The hub joins the mast of a small helicopter to its rocking rotor head. Datum: where the blade axis X crosses the flybar axis Y, with Z up.

- Mast: 2.96 mm in diameter, ending at Z -4.5. Its top 7.5 mm has a flat at X 1.15, and a 1 mm cross-hole along X at Z -7.
- Head: rocks 15 degrees each way about X on two bearings, 2 x 5 x 2.5 mm, with inner faces at X ±2.8. Between them its pocket is 5 mm in diameter at the top, and 5.3 mm wide where it opens downward, to the head's underside at Z -2.4.
- Flybar: a 2 mm rod along Y through the datum, rocking with the head.
- Swashplate driver: an arm 2 mm thick with an end radius of 1.45 mm, on a 1 mm pin along X at Y -6.4, Z -10.5.

Peak torque is 0.22 N m, lift 4.1 N. Rooms may be damp. Make 20,000 a year.

The flybar and the bearings want the same centre, so the top is a fork: two cheeks 1.3 mm thick with 2.6 mm between them for the 2 mm rod, and a pivot pointing outward from each.

The pivots decide the material. Torque reaches the head as a couple between bearings 8.1 mm apart, so 0.22 N m is 27 N on each. Acting 1.25 mm from the shoulder, it puts 34 N mm on a 2.04 mm pivot, or 41 MPa. Glass-filled nylon carries that even when damp; unfilled nylon would be soft there.

Below is a 6 mm sleeve with a blind socket of 2.93 mm, a press fit on the mast. A key on the mast's flat lines up the hole for the cross-pin, which carries torque and lift. Two ears, 2.2 mm apart, hold the driver's arm from a flange that stiffens the sleeve's foot.

The mould opens along X, so pivots and both pin holes need no slide. One slide forms the fork, another the socket and the gap between the ears.

The part in build123d (millimetres):

```python
"""Hub."""

import math
from build123d import *

LEAD_IN = 0.3
PIN_D = 1
MAST_D = 2.96
MAST_SEAT = 2.93
MAST_Z = 52.5
MAST_L = 108
MAST_FLAT = 1.15                               # from the mast's axis to its flat, which clocks the hub, so that the pin holes meet
HEAD_Z = 165
HUB_BOTTOM = -12
HUB_SHOULDER = -3.5
HUB_R = 3
HUB_FLANGE_R = 4.8
HUB_PIN_Z = -7
CHEEK_X, CHEEK_R, CROTCH_Z, PIVOT_SHOULDER_R = (1.3, 2.6), 1.8, -2, 1.4
HEAD_BEARING, HEAD_BEARING_X = (2, 5, 2.5), 2.8  # seats for two MR52 bearings
DRIVER_PIVOT = (-6.4, -10.5)
DRIVER_EYE_R = 1.45
FORK_W = 5
FORK_GAP = 2.2
BASE = (Align.CENTER, Align.CENTER, Align.MIN)


def outline(points, plane=Plane.XY, radius=0):
    """A closed polygon, its corners rounded by radius."""
    area = sum(a[0] * b[1] - b[0] * a[1] for a, b in zip(points, [*points[1:], points[0]]))
    with BuildSketch(plane) as sketch:
        Polygon(*(points if area > 0 else points[::-1]), align=None)
        if radius:
            fillet(sketch.vertices(), radius)
    return sketch.sketch


def rod(a, b, d, end_d=None):
    """A cylinder or cone from a to b."""
    a, b = Vector(a), Vector(b)
    plane = Plane(a, z_dir=b - a)
    return Solid.make_cone(d / 2, end_d / 2, (b - a).length, plane) if end_d else Solid.make_cylinder(d / 2, (b - a).length, plane)


def lead_in(mouth, into, d, size=LEAD_IN):
    """The chamfer at the mouth of a hole."""
    return rod(mouth, Vector(mouth) + Vector(into) * size, d + 2 * size, d)


def mast_socket(floor, mouth):
    """A blind bore along Z for an end of the mast, with the key for its flat and a lead-in."""
    out = math.copysign(1, mouth - floor)
    with BuildPart() as socket:
        add(rod((0, 0, floor), (0, 0, mouth), MAST_SEAT))
        key = [(MAST_FLAT, floor), (MAST_FLAT, mouth - out * 3 * LEAD_IN), (MAST_D / 2, mouth - out * LEAD_IN), (MAST_D / 2, floor)]
        extrude(outline(key, Plane.XZ), MAST_D, both=True, mode=Mode.SUBTRACT)
        add(lead_in((0, 0, mouth), (0, 0, -out), MAST_SEAT))
    return socket.part


with BuildPart() as hub:
    z = DRIVER_PIVOT[1]
    revolve(outline([(0, HUB_BOTTOM), (HUB_R + 0.3, HUB_BOTTOM), (HUB_FLANGE_R, z - 0.3), (HUB_FLANGE_R, z + 0.3), (HUB_R, z + 1.8), (HUB_R, HUB_SHOULDER - 0.3), (HUB_R - 0.6, HUB_SHOULDER), (0, HUB_SHOULDER)], Plane.XZ), Axis.Z)
    # Fork with the two rocking pivots
    with BuildSketch(Plane.YZ):
        Circle(CHEEK_R)
        Rectangle(2 * CHEEK_R, 0.6 - HUB_SHOULDER, align=(Align.CENTER, Align.MAX))
    extrude(amount=CHEEK_X[1], both=True)
    bore, _, width = HEAD_BEARING
    root, end, seat = sum(CHEEK_X) / 2, HEAD_BEARING_X + width, bore / 2 + 0.02
    pivot = [(root, 0), (root, PIVOT_SHOULDER_R), (HEAD_BEARING_X, PIVOT_SHOULDER_R), (HEAD_BEARING_X, seat), (end - LEAD_IN, seat), (end, seat - 0.2), (end, 0)]
    for s in (-1, 1):
        revolve(outline([(s * x, r) for x, r in pivot]), Axis.X)
    with Locations((0, 0, CROTCH_Z)):
        Box(2 * CHEEK_X[0], 6, 6, align=BASE, mode=Mode.SUBTRACT)
    # Ears for the swashplate driver
    with BuildSketch(Plane.YZ):
        with Locations((DRIVER_PIVOT[0] / 2 - 1, z)):
            SlotCenterToCenter(-DRIVER_PIVOT[0] - 2, 2 * DRIVER_EYE_R)
    extrude(amount=FORK_W / 2, both=True)
    with Locations((0, -HUB_FLANGE_R - 0.05 - 3, z)):
        Box(FORK_GAP, 6, 6, mode=Mode.SUBTRACT)
    add(mast_socket(MAST_Z + MAST_L - HEAD_Z, HUB_BOTTOM), mode=Mode.SUBTRACT)
    with Locations((0, *DRIVER_PIVOT), (0, 0, HUB_PIN_Z)):
        Cylinder(PIN_D / 2, 10, rotation=(0, 90, 0), mode=Mode.SUBTRACT)
    add(lead_in((HUB_R + 0.05, 0, HUB_PIN_Z), (-1, 0, 0), PIN_D), mode=Mode.SUBTRACT)

result = hub.part
```
